- A storage box on a crane has a sheet lid held down by one star knob. This part carries the knob's force from the lid to the box.
- Datum: top face of the threaded lug in the box, on the knob's axis.
- The lid is 2 mm sheet. Its underside lies 14 mm above the lug when shut, and the part is welded there.
- Knob: M8 stud, 25 mm long, hub 18 mm across, tightened by hand. The lug is 8 mm thick.
- The lid is shut hundreds of times a year and lands on this part.
- Outdoors, painted with the lid.
- 100 a year.

Without something solid under it, the knob would pull the 2 mm lid down into a dish before it was tight. A plain sleeve between lid and lug stops that, and it is also what the lid lands on.

I turn it from S235 bar, which welds easily to the sheet. It is 14 mm long, so the lid sits at its proper height when the sleeve touches the lug. The stud then passes 2 + 14 mm and has 9 mm left, enough to fill the lug's 8 mm of thread.

The bore is 9 mm, so the M8 stud goes in freely even when the lid comes down slightly askew. Outside it is 18 mm, the same as the knob's hub, so the force goes straight down through a 4.5 mm wall.

CAD program (CadQuery, mm):

```python
"""Knob sleeve."""

import cadquery as cq

CLEAR = {3: 3.4, 4: 4.5, 5: 5.5, 6: 6.6, 8: 9, 10: 11, 12: 13.5, 16: 17.5}  # ISO 273, medium
BOX_T = 2
LID_RIM = 15
LID_GAP = 1


def make_ring(inside, outside, height):
    """Washers, bushes, sleeves and the rings of ball bearings."""
    return cq.Workplane("XY").circle(outside / 2).circle(inside / 2).extrude(height)


result = make_ring(CLEAR[8], 18, LID_GAP + LID_RIM - BOX_T)
```
